Where the flat lead leaves a model car's servo, something must close the opening against dust and keep the lead from bending sharply at the edge. Distances are from the outside face of the case.

- Lead: three cores side by side, 3.9 x 1.3 mm in all, threaded through before soldering.
- Opening: 5.4 x 2.8 mm in a wall 1.3 mm thick. It is a notch that a second case piece closes.
- Inside: a circuit board begins 2.3 mm in.
- Outside: the mount leaves 8 mm of width.
- It must grip the lead and stay in the wall when the lead is tugged.
- Yearly need: 20,000.

The part has to be squeezed, so it is moulded in TPE, with a slide for the lead's slot.

The slot is 3.9 x 1.3 mm, the lead's own size. Round it the neck is 5.8 x 3.2, 0.4 larger than the notch both ways. When the case closes, the 0.95 mm of rubber above and below the lead is pressed by 0.2, or 21%. That seals the opening and grips the lead.

A block of 7 x 3.8 outside and a flange 7 wide inside hold it in the wall against pull and push. The neck is 1.4 long, 0.1 more than the wall. The flange is 0.8 thick and ends 2.2 mm in, just short of the board.

Outside, the body tapers from 6.4 x 3.2 to 5.2 x 2.6 at 4.8 mm, so it grows softer toward the tip and spreads the lead's bend.

CAD program (build123d, mm):

```python
"""Grommet. Along Z, the way the lead leaves; Z = 0 is the outside of the case."""

from build123d import *

FIT = 0.1
WALL = 1.3
CORE_D = 1.3
GROMMET_BASE, GROMMET_FOOT, GROMMET_TIP = (7, 3.8), (6.4, 3.2), (5.2, 2.6)
GROMMET_NECK = (5.8, 3.2)
GROMMET_BLOCK, GROMMET_OUT, GROMMET_FLANGE, GROMMET_R, GROMMET_EDGE_R = 1.2, 4.8, 0.8, 0.4, 0.25
HANGING = (Align.CENTER, Align.CENTER, Align.MAX)


def up(z):
    return Plane.XY.offset(z)


with BuildPart() as grommet:
    with BuildSketch():
        RectangleRounded(*GROMMET_BASE, GROMMET_R)
    extrude(amount=GROMMET_BLOCK)
    fillet(grommet.edges().group_by(Axis.Z)[-1], GROMMET_EDGE_R)
    with BuildSketch(up(GROMMET_BLOCK)):
        RectangleRounded(*GROMMET_FOOT, GROMMET_R)
    with BuildSketch(up(GROMMET_OUT)):
        RectangleRounded(*GROMMET_TIP, GROMMET_R)
    loft(ruled=True)
    fillet(grommet.edges().group_by(Axis.Z)[-1], GROMMET_EDGE_R)
    # Neck and inner flange
    Box(*GROMMET_NECK, WALL + FIT, align=HANGING)
    with Locations((0, 0, -WALL - FIT)):
        Box(GROMMET_BASE[0], GROMMET_NECK[1], GROMMET_FLANGE, align=HANGING)
    with BuildSketch():
        SlotOverall(3 * CORE_D, CORE_D)
    extrude(amount=GROMMET_OUT, both=True, mode=Mode.SUBTRACT)

result = grommet.part
```
